Two of these hold up the back of a hot vacuum chamber, so 2,400 a year. Datum for each: the chamber's back face (y = 0, y to the rear) and the seat under the leg (z = 0).

The chamber offers an M5 nut behind its back face at z = 46.5. At the legs that face ends at z = 36.5; below it, 8 mm in front of y = 0 are free. The seat is a mica pad, y 8 to 40, on a beam. At y = 24 an M5 bolt goes down into the beam; it is tightened on a spacer 8 mm in diameter and 4 mm long, under a washer of 15 mm.

Each leg bears about 110 N. When the chamber heats, its back moves up to 1.6 mm to the rear and, at the legs, 0.6 mm sideways, and the leg must let it. On one leg an M4 screw, driven from the rear, takes the chamber's earth lead. The insulation leaves a bay 56 mm wide. Expect some 250 °C at the top.

An angle does the job: one face bolted to the chamber, the other sliding on the pad. I fold it from 3 mm S235, 40 mm wide, with an upright of 56.5 mm and a foot of 40 mm that covers the pad, and zinc plate it.

Sliding decides the foot. The spacer is 4 mm long and the foot 3 mm thick, so the tightened washer stays 1 mm above it. Around the 8 mm spacer I cut a slot of 14 x 10 mm, long way to the rear: 3 mm of play that way and 1 mm sideways, against 1.6 and 0.6 needed. The washer still overlaps the slot's sides and keeps the leg from lifting off.

If the load acts at the middle of the pad, the bend sees 110 N x 22.5 mm on a section of 40 x 3 mm, about 41 MPa.

Between foot and upper hole is a 5.4 mm hole for an M4 clinch nut. Both legs have it, so there is only one part to stock.

The part in build123d (millimetres):

```python
"""Chamber leg."""

from build123d import *

CLEAR = {2: 2.4, 3: 3.4, 4: 4.5, 5: 5.5, 6: 6.6, 8: 9}
CLINCH = {3: (4.2, 6.3, 1.5), 4: (5.4, 7.9, 2), 5: (6.4, 8.7, 2)}  # hole, body, height
FOOT_H = 23
BASE_T = 1.5
FLOOR_Z = FOOT_H + BASE_T
MID_Z = 276
ROOM_H = 345
WALL = 2.5
OUT_H = ROOM_H + 2 * WALL
PAD_T = 2
EAR_HOLE = 13
LEG_W = 40
LEG_T = 3
LEG_FOOT = 40
LEG_HOLE = 24
BEAM_H = 15
BEAM_TOP = FLOOR_Z + BEAM_H
LEG_Z = BEAM_TOP + PAD_T
EAR_Z = MID_Z - OUT_H / 2 - EAR_HOLE
LEG_EARTH_Z, LEG_SLOT = 72, (14, 10)
CUT = Mode.SUBTRACT
FRONT, BACK, LEFT, RIGHT, UP, DOWN = (0, -1, 0), (0, 1, 0), (-1, 0, 0), (1, 0, 0), (0, 0, 1), (0, 0, -1)


def facing(way, x, y, z, turn=0):
    """A place whose z axis looks that way; on a wall its y axis points up."""
    across = {FRONT: RIGHT, BACK: LEFT, LEFT: FRONT, RIGHT: BACK, UP: RIGHT, DOWN: RIGHT}[way]
    return Plane((x, y, z), across, way).location * Rot(0, 0, turn)


def bent(plane, points, t, radius=None):
    """Section of bent sheet that lies to the left of the line through the points; the inside radius is t unless given."""
    radius = radius or t
    line = [Vector(*p) for p in points]
    ways = [(b - a).normalized() for a, b in zip(line, line[1:])]
    lefts = [Vector(-w.Y, w.X) for w in ways]
    other = [line[0] + lefts[0] * t, *(p + (a + b) * (t / (1 + a.dot(b))) for p, a, b in zip(line[1:], lefts, lefts[1:])), line[-1] + lefts[-1] * t]
    with BuildSketch(plane) as section:
        Polygon(*line, *other[::-1], align=None)
        for k in range(1, len(line) - 1):
            inner, outer = (other[k], line[k]) if ways[k - 1].cross(ways[k]).Z > 0 else (line[k], other[k])
            fillet(section.vertices().sort_by_distance(inner)[0], radius)
            fillet(section.vertices().sort_by_distance(outer)[0], radius + t)
    return section.sketch


with BuildPart() as leg:
    extrude(bent(Plane.YZ, [(0, EAR_Z - LEG_Z + 10), (0, 0), (LEG_FOOT, 0)], LEG_T), LEG_W / 2, both=True)
    with Locations(facing(FRONT, 0, 0, EAR_Z - LEG_Z)):
        Hole(CLEAR[5] / 2)
    with BuildSketch():
        with Locations((0, LEG_HOLE)):
            SlotOverall(*LEG_SLOT, rotation=90)  # the hot chamber grows toward the back and to both sides
    extrude(amount=LEG_T, mode=CUT)
    with Locations(facing(FRONT, 0, 0, LEG_EARTH_Z - LEG_Z)):
        Hole(CLINCH[4][0] / 2)  # the left leg takes the nut for the chamber's earth lead

result = leg.part
```
